A welding robot is bolted down on a steel pedestal; this is the pedestal's head. Origin at its centre, x forward.

- Below: a 220 mm square steel tube, centred, and four webs on the centre lines that reach 166 mm out.
- Above: the robot's foot, 300 mm square and 18 mm thick under its bolt heads, with 3 mm washers. Four M16 x 40 screws at x, y = ±130.
- Two locating pins with 10 mm shanks at (95, 130) and (-95, -130) must bring the robot back to its place.
- Behind the foot an open-bottomed connector box, 292 mm wide, reaches x = -260. It must be closed from below.
- Load: 2.8 kN m tipping either way, 1.2 kN m about the upright axis.
- Indoors, among spatter and dust.
- 3,000 a year.

The plate has to take screws, locate pins and close a box, so I make it one flat piece of 20 mm S235, laser-cut and welded to the tube. The M16 screws have 40 - 18 - 3 = 19 mm left for thread, and 20 mm of plate uses all of it without nuts underneath. Tipping puts 2800 / (2 × 0.26) = 5.4 kN on each screw of a pair, which is little for M16.

The main part is 350 mm square, which leaves 45 mm from screw to edge. A tail 302 mm wide runs back to x = -268 and covers the connector box with a few millimetres to spare.

Welding pulls the plate out of flat, so the top is faced afterwards, and threads and pin holes are made in that state. Four 6.6 mm holes at (±95, ±130) hold the loose plate on its fixture before welding. Two of them are then reamed to 10 mm for the pins, and the foot hides the others.

The model, in CadQuery:

```python
"""Top plate."""

import cadquery as cq


def grid_of(us, vs):
    return [(u, v) for u in us for v in vs]


PLATE_T = 20
TOP_PLATE, TOP_CORNER = 350, 24
TOP_TAIL_X = -268  # the plate closes the connector box from below
FOOT_HOLES = grid_of((-130, 130), (-130, 130))
FOOT_PINS = [(95, 130), (-95, -130)]

HALF_TOP, TOP_FLAT = TOP_PLATE / 2, TOP_PLATE / 2 - TOP_CORNER
TOP_EDGE = [(HALF_TOP, TOP_FLAT), (TOP_FLAT, HALF_TOP), (-TOP_FLAT, HALF_TOP), (-HALF_TOP, TOP_FLAT), (TOP_TAIL_X, TOP_FLAT)]
TOP_JIG_HOLES = grid_of(*zip(*FOOT_PINS))  # under the robot's foot

result = (
    cq.Workplane("XY")
    .polyline([*TOP_EDGE, *((x, -y) for x, y in TOP_EDGE[::-1])])
    .close()
    .extrude(PLATE_T)
    .edges("|Z and (not <X)")
    .fillet(4)
    .edges("|Z and <X")
    .fillet(28)
    .faces(">Z")
    .workplane(origin=(0, 0, PLATE_T))
    .pushPoints(FOOT_HOLES)
    .hole(16)
    .faces(">Z")
    .workplane(origin=(0, 0, PLATE_T))
    .pushPoints(TOP_JIG_HOLES)
    .hole(6.6)
    # two of the fixture holes, opened for the pins' shanks
    .faces(">Z")
    .workplane(origin=(0, 0, PLATE_T))
    .pushPoints(FOOT_PINS)
    .hole(10)
)
```
